- Welding current flows in a turning shaft. This part keeps it from passing through the shaft's bearing into the steel pedestal.
- Datum: the pedestal's machined seat and the shaft's axis.
- Pedestal: bore 116 mm, 11 mm deep behind the seat; seat 169 mm across; four M12 threads on a 138 mm circle.
- Bearing housing: flange 165 mm, pilot 109.96 mm across and 12 mm long. Its screws already have insulating bushes.
- The housing must stay central and firmly clamped.
- Radial load: 1.4 kN, turning slowly. Welding voltage only; metal dust about.
- 60 a year.

Metal could touch metal in two places: under the housing's flange and round its pilot. A flanged ring covers both in one piece. Phenolic laminate insulates and stands clamping without creeping as a soft plastic would. I turn and bore it from laminate tube in two chuckings, then drill it.

The flange is 165 mm across, like the housing's, and 3 mm thick. The sleeve fills the gap between pilot and bore: 110 mm inside, 0.04 over the pilot, and 115.8 outside, which leaves 0.2 mm to slip into the pedestal. Its wall is 2.9 mm.

With the flange in between, the pilot reaches 9 mm into the bore. The sleeve is 11 mm long, so it covers the pilot's end by 2 mm. Over that 9 mm the load presses with 1400 / (110 x 9) = 1.4 MPa. Four 13.5 mm holes let the M12 screws through.

CAD program (CadQuery, mm):

```python
"""Bearing insulator. z = 0 is the face under the housing's flange; the pedestal's seat lies at z = -3, and the sleeve points toward -z."""

import cadquery as cq

CLEAR = {3: 3.4, 4: 4.5, 5: 5.5, 6: 6.6, 8: 9, 10: 11, 12: 13.5, 16: 17.5}
LEAD_IN = 0.5
WIDE_SLIP = 0.2
STOCK_FACE = 12
SPOT_FACE = 1
BEARING_INSULATOR_T = 3
TAIL_PILOT, TAIL_FLANGE, TAIL_BORE, TAIL_BOLTS = 110, 165, 116, 138

flange = (
    cq.Workplane("XY")
    .circle(TAIL_FLANGE / 2)
    .extrude(-BEARING_INSULATOR_T)
    .edges("%CIRCLE")
    .chamfer(LEAD_IN)
)

sleeve = (
    cq.Workplane("XY", origin=(0, 0, -BEARING_INSULATOR_T))
    .circle((TAIL_BORE - WIDE_SLIP) / 2)
    .extrude(SPOT_FACE - STOCK_FACE)
    .faces("<Z")
    .edges()
    .chamfer(LEAD_IN)
)

result = (
    flange.union(sleeve)
    .faces(">Z")
    .workplane(origin=(0, 0, 0))
    .hole(TAIL_PILOT)
    .edges("%CIRCLE")
    .edges(cq.selectors.RadiusNthSelector(0))
    .chamfer(LEAD_IN)
    .faces(">Z")
    .workplane(origin=(0, 0, 0))
    .polarArray(TAIL_BOLTS / 2, 45, 360, 4)
    .hole(CLEAR[12])
)
```
